When a wrapping robot slows down, its film roll tends to run on and spill slack film. This part drags on the roll so that it slows too.

- Datum: the carriage's flat steel floor. A plastic hub with a flange 110 mm across carries the roll; the flange's flat underside is 4 mm above the floor and turns.
- A fixed spindle, 25.4 mm across, passes through the middle.
- The full roll weighs 20 kg and is 250 mm across. All its weight rests here.
- From 102 rpm a full roll must stop within 2 s, with no adjustment by the operator.
- The drag must fall as the roll empties.
- Dry, indoors; no dust or grease on the film. 300 a year.

The roll's own weight can do the pressing, so no spring or knob is needed, and the drag falls as film is used. A flat ring of cork, 4 mm thick, fills the gap between floor and flange. I cut it by laser from sheet, as it needs no other shape, and glue it to the floor so that only its upper face slides.

The bore is 26 mm, just clear of the spindle, and the outside 70 mm. With a friction of about 0.3 and a mean radius of 24 mm, 196 N gives 1.4 N m. A full roll has an inertia near 0.17 kg m² and turns at 10.7 rad/s, so it stops in about 1.3 s. The friction is an assumption to be tested. In a sudden stop some slack film will still run off.

The pressure is only 0.06 MPa, but the ring rubs whenever film is drawn, not only in a stop. At 102 rpm a full roll makes 1.4 × 10.7 = 15 W of heat there, and cork and plastic both conduct it badly. So the friction test must also run off several rolls in a row at working pace, with the temperature of the flange's underside measured. The hub is acetal; if it passes 80 °C, a steel ring 4 mm thick and 100 mm across must take the cork's place and lead the heat into the floor. With a friction of 0.2 and a mean radius of 31.5 mm, that ring would give 1.2 N m and stop the roll in about 1.5 s.

The model, in OpenSCAD:

```openscad
// Drag washer. The roll's weight presses it, and keeps the roll from running on.

$fn = 96;

STUB_H = 4;
SPINDLE_D = 25.4;
bore = SPINDLE_D + 0.6;
outside = 70;
high = STUB_H;

eps = 0.01;

difference() {
    cylinder(d = outside, h = high);
    translate([0, 0, -eps])
        cylinder(d = bore, h = high + 2 * eps);
}
```
